- Shows an inductive sensor how far a thread gauge has gone in.
- It rides outside a turning spindle of Ø21.9 and slides 15 mm along it, together with the gauge's holder inside.
- Link to the holder: a Ø4 spring pin, 32 long, square through the spindle's axis. The pin also drives the holder.
- Sensor: a flat face 18 mm from the axis. It must read alike at any angle of the spindle.
- The holder may tilt slightly, which moves the pin's middle by about 0.1 mm.
- Speed up to 600 rpm; dry, inside a closed head.
- 400 a year.

The sensor needs a metal target that looks the same from every side. A bare pin would pass it twice a turn; a plain ring keeps a steady gap. It is turned from C45, a magnetic steel that inductive sensors read well, and blackened.

The outside is Ø32. This leaves 2 mm to the sensor's face and covers the 32 mm pin from end to end. The bore is Ø22.3, so 0.2 mm stays free all round the spindle, and the ring can follow the holder's tilt without rubbing.

It is 10 mm long, which leaves 3 mm of steel on either side of the reamed Ø4 cross hole. The spring pin grips in that hole, so no other fastener is needed. All turned edges have 0.5 mm chamfers. The ring weighs about 31 g (4.0 cm³ × 7.85).

The model, in CadQuery:

```python
"""Follower ring."""

import cadquery as cq

SPINDLE_D = 22
CROSS_PIN_Z = 285

result = (
    cq.Workplane("XY", origin=(0, 0, CROSS_PIN_Z - 5))
    .circle(32 / 2)
    .circle((SPINDLE_D + 0.3) / 2)
    .extrude(10)
    .edges("%CIRCLE")
    .chamfer(0.5)
)

cross_hole = (
    cq.Workplane("YZ", origin=(0, 0, CROSS_PIN_Z))
    .circle(4 / 2)
    .extrude(32, both=True)
)

result = result.cut(cross_hole)
```
